- Keeps fingers and drips off the 220 V terminals on an upright panel; handles and settings stay in reach.
- Datum: the middle of four M5 steel posts (±165 mm across, ±225 mm in height), on the earthed panel's face. The posts end 60 mm out.
- Units, as place across (plus is to the left as one faces the panel): width x height, depth.
- Lower row, 85 mm below: 115: 42 x 56, 48 deep; 70 and 27: 36 x 45, 70; -21: 45 x 45, 70; -73 and -125: 45 x 77, 90.
- Upper row, 125 mm above: 115 and -78: 63 x 125, 118; 60 and 30: 22.5 x 100, 115; -12: 45 x 77, 90; -132: 22.5 x 45, 70.
- A height of 45 mm is that of the front alone. Up to 55 mm deep, the units at 70, 27 and -132 are 82 mm high, and the one at -21 is 90 mm.
- Cables leave through the panel, 215 mm below, out to ±138 mm.
- Room: ±190 mm across; other units start 265 mm above.
- 200 a year.

The cover must enclose terminals and cable holes, yet let the operating fronts through. I make it a shallow box, 372 x 490 mm, from 1 mm galvanised sheet, laser-cut and bent.

Its face lies on the posts, 60 mm from the panel. Eleven units stand further out than that, and each gets its own opening, 1 mm larger all round, too narrow for a finger. The terminal block is only 48 mm deep and stays wholly covered.

All four sides fold back 60 mm from the outer face and end 1 mm short of the panel, so the box seats on its posts and not on its edges. The upper side sheds drips that fall on it, but water that runs down the panel would get in through the 1 mm gap behind it. I close that gap with a self-adhesive strip of closed-cell foam, 10 x 3 mm and 372 mm long. It is stuck to the panel along that edge before the cover goes on, and the edge squeezes it to 1 mm. At ±245 mm in height it covers the cable holes and leaves 20 mm to the units above. Four screws hold it, so the mains can't be reached without a tool. Through them and the steel posts the cover is earthed.

The part in FreeCAD (millimetres):

```python
"""Mains cover. Shuts in all 220 V terminals and sheds drips; only the units' fronts stand through it.
The origin is the middle of the posts' ends, 60 mm out from the panel's face; x points to the panel, y to the left as one faces it, z up.
DIN_Z and MAINS_COVER.z are heights above the panel's foot, 465 mm below the origin."""

import math

import FreeCAD as App
import Part
from FreeCAD import Vector

X = Vector(1, 0, 0)
Y = Vector(0, 1, 0)
Z = Vector(0, 0, 1)
CLEAR = {3: 3.4, 4: 4.5, 5: 5.5, 6: 6.6, 8: 9}


def pair(v, about=0):
    return about - v, about + v


DIN_Z = (380, 590)
UNITS = {"terminals": (0, 115, (42, 56, 48)), "switch": (0, 70, (36, 82, 70)), "breaker": (0, 27, (36, 82, 70)), "filter": (0, -21, (45, 90, 70)), "compressor": (0, -73, (45, 77, 90)), "beater": (0, -125, (45, 77, 90)),
         "supply": (1, 115, (63, 125, 118)), "safety": (1, 60, (22.5, 100, 115)), "arm": (1, 30, (22.5, 100, 115)), "drives": (1, -12, (45, 77, 90)), "buffer": (1, -78, (63, 125, 118)), "load": (1, -132, (22.5, 82, 70))}
MAINS_COVER, MAINS_COVER_SIZE = Vector(-60, 0, 465), (372, 490)
MAINS_COVER_BOLTS = [Vector(0, y, MAINS_COVER.z + z) for y in pair(165) for z in pair(225)]


def holes(points, way, d, depth):
    return [Part.makeCylinder(d / 2, depth, p, way) for p in points]


def pane(y, z, w, h, r):
    """A window with round corners through the sheet's front."""
    box = Part.makeBox(1, w, h, Vector(-1, y - w / 2, z - h / 2))
    return box.makeFillet(r, [e for e in box.Edges if e.BoundBox.XLength > 0.5])


def extrude_both(wire, way, amount):
    return Part.Face(wire).translated(way * -amount).extrude(way * (2 * amount))


def strip(at, span, h, t):
    """The section of folded sheet: a channel, t is the inside radius."""
    s = span / 2
    c = s - 2 * t

    def line(a, b):
        return Part.LineSegment(at(*a), at(*b)).toShape()

    def bend(side, r):
        k = r * math.sqrt(0.5)
        return Part.Arc(at(side * (c + r), 2 * t), at(side * (c + k), 2 * t - k), at(side * c, 2 * t - r)).toShape()

    return Part.Wire([
        line((-s, h), (-s, 2 * t)),
        bend(-1, 2 * t),
        line((-c, 0), (c, 0)),
        bend(1, 2 * t),
        line((s, 2 * t), (s, h)),
        line((s, h), (s - t, h)),
        line((s - t, h), (s - t, 2 * t)),
        bend(1, t),
        line((c, t), (-c, t)),
        bend(-1, t),
        line((t - s, 2 * t), (t - s, h)),
        line((t - s, h), (-s, h)),
    ])


def pan(origin, x_dir, y_dir, length, width, high, t):
    """A sheet with four flanges along the plane's normal; the corners close to 0.5 over a relief."""
    normal = x_dir.cross(y_dir)
    solids = []
    for along, way, span, run, ear in ((x_dir, y_dir, length, width, width / 2), (y_dir, x_dir, width, length, length / 2 - t - 0.5)):
        def at(a, b):
            return origin + along * a + normal * b

        solids.append(extrude_both(strip(at, span, high, t), way, run / 2 - 2 * t))
        for a, b in ((-span / 2, t - span / 2), (span / 2 - t, span / 2)):
            flange = Part.makePolygon([at(a, 2 * t), at(b, 2 * t), at(b, high), at(a, high), at(a, 2 * t)])
            solids.append(extrude_both(flange, way, ear))
    return solids[0].multiFuse(solids[1:]).removeSplitter()


# The sides end 1 short of the panel; along the upper one a foam strip 10 x 3 x 372, stuck to the panel, closes the gap
part = pan(Vector(-1, 0, 0), Y, Z, *MAINS_COVER_SIZE, -MAINS_COVER.x, 1)
cuts = []
for rail, y, (wide, high, deep) in UNITS.values():
    if deep > -MAINS_COVER.x:
        cuts.append(pane(y, DIN_Z[rail] - MAINS_COVER.z, wide + 2, (high if deep - 15 > -MAINS_COVER.x else 45) + 2, 1))
cuts += holes([p - Z * MAINS_COVER.z for p in MAINS_COVER_BOLTS], X * -1, CLEAR[5], 1)

result = part.cut(cuts).removeSplitter()
Part.show(result)
```
